The arm of a body-worn frame slides in and out on a flat tongue. A hand lever shall lock it in any of four positions, and release it without tools.

Datum: outer end of the slide, on the tongue's face.

- Pivot: a fixed 4 mm pin across the slide, 8 mm in and 5 mm above the face, between ears 39 mm apart.
- When locked, a recess in the 24 mm wide tongue lies centred under the pin: 8.2 mm along the slide, 10.4 across, 1.8 deep.
- Pull or push on the tongue: 50 N. It must not open the lock.
- Two sprung 4 mm balls under the pin, 16.9 mm each side of the middle, press toward it with 7 N each and can give way by 1 mm.
- The housing begins 24 mm in, and its back is 10.5 mm above the face.
- Outdoors, gloved fingers; 6,000 a year.

A load of 50 N must not turn the lever, so its locking face is an arc about the pin: any push from the recess then points at the pin. With a radius of 6.4 mm the cam reaches 1.4 mm into the tongue and fills 8.0 of the recess's 8.2 mm. A flat 4.5 mm from the pin faces the tongue when the lever is open, at 114 degrees, and clears it by 0.5 mm.

Cam, hub, grip and stops make a shape that would take long to mill, so it is die-cast in A380, parted at the pin's axis. At the cam's flat the parting steps down by 2.3 mm, to the end of the arc; left at the axis, it would make an undercut of 1 mm there. Only the 4.1 mm bore is drilled.

The hub is 38.3 mm long between the ears. A notched collar near each end receives a ball; the notches' walls slope at 45 degrees, so lifting the lever out takes about 2 × 7 × 6.4/15.5 = 6 N at the grip. Two feet rest on the tongue when it is shut, and a heel stops it when open. The 24 mm wide lip stands 3.5 mm above the housing, for a gloved finger.

The model, in CadQuery:

```python
"""Lock lever, drawn shut.

x runs inward from the outer end of the slide, y across it. z = 0 is the middle of the tongue's thickness, so the tongue's face, the brief's datum, is at z = 4.
"""

import math
import cadquery as cq

TONGUE_THICK = 8
EAR = (19.5, 22.5)
LOCK_PIN = (8, 9)
LOCK_R = 3.9
LOCK_HALF = 19.3
LOCK_HEEL = 3.98
LOCK_GRIP = 15.5
LOCK_LIP = 3.5
LOCK_OPEN = 114
LOCK_BORE = 4.1
CAM_R = 6.4
CAM_HALF = 2.9
CAM_FLAT = 4.5
DETENT_AT, DETENT_R, DETENT_NOTCH = 16.9, 5.2, 1.4  # a collar at each end of the lock's hub, and half the width of its notch
BAR_BACK = 14.5


def sin(degrees):
    return math.sin(math.radians(degrees))


def drafted(x0, x1, y0, y1, z, height, angle):
    """An oblong drawn up from z, narrowing by the draft."""
    return (
        cq.Workplane("XY", origin=((x0 + x1) / 2, (y0 + y1) / 2, z))
        .rect(x1 - x0, y1 - y0)
        .extrude(height, taper=angle)
    )


def boss(diameter, height, angle):
    """A drafted post of that diameter at z = 0, which grows toward its root at z = height."""
    return cq.Workplane(obj=cq.Solid.makeCone(diameter / 2, diameter / 2 + height * sin(angle), height))


def block(x0, x1, y0, y1, z0, z1):
    return cq.Workplane("XY", origin=(x0, y0, z0)).box(x1 - x0, y1 - y0, z1 - z0, centered=False)


def disc(y, radius, wide):
    """A disc about the lock's pin, with slightly coned ends."""
    return (
        cq.Workplane("XY", origin=(LOCK_PIN[0], 0, LOCK_PIN[1]))
        .polyline([(0, y - wide - 0.3), (radius, y - wide), (radius, y + wide), (0, y + wide + 0.3)])
        .close()
        .revolve(360, (0, 0, 0), (0, 1, 0))
    )


def lock_casting():
    """Its cam is round about the pin, so that no push or pull on the arm can turn it; when open, the cam's flat passes over the tongue.

    The feet stop it when shut and the heel when open. A sprung ball at each end draws it shut from the last 15 degrees, and keeps it there.
    """
    (x, z), half, r = LOCK_PIN, LOCK_HALF, LOCK_R
    top = LOCK_R - 0.1
    rim = z - math.sqrt(DETENT_R**2 - DETENT_NOTCH**2)
    flat = block(-9, 9, -5, 5, -9, -CAM_FLAT).rotate((0, 0, 0), (0, 1, 0), LOCK_OPEN).translate((x, 0, z))

    part = disc(0, CAM_R, CAM_HALF).cut(flat).cut(block(x - 9, x + 9, -5, 5, z, z + 9))
    part = part.union(disc(0, r, half - 0.3))
    for y in (-DETENT_AT, DETENT_AT):
        notch = (
            cq.Workplane("XZ", origin=(0, y, 0))
            .polyline([
                (x - 2 * DETENT_NOTCH, rim - DETENT_NOTCH),
                (x + 2 * DETENT_NOTCH, rim - DETENT_NOTCH),
                (x, rim + DETENT_NOTCH),
            ])
            .close()
            .extrude(2.5, both=True)
        )
        part = part.union(disc(y, DETENT_R, 1.9)).cut(notch)

    part = part.union(drafted(x - LOCK_HEEL, x + 1, -8, 8, z, top, 3))
    part = part.union(drafted(x, x + LOCK_GRIP, 0.4 - half, half - 0.4, z, 2.4, 3))
    part = part.union(drafted(x + LOCK_GRIP - 3, x + LOCK_GRIP, -12, 12, z, BAR_BACK + LOCK_LIP - z, 3))  # lip for the finger, proud of the housing
    for y in (-8.5, 8.5):
        foot = boss(3, z - TONGUE_THICK / 2, 4)
        part = part.union(foot.translate((x + LOCK_GRIP - 2.5, y, TONGUE_THICK / 2)))
    return part


bore = (
    cq.Workplane("XZ", origin=(LOCK_PIN[0], 0, LOCK_PIN[1]))
    .circle(LOCK_BORE / 2)
    .extrude(EAR[1], both=True)
)

result = lock_casting().cut(bore)
```
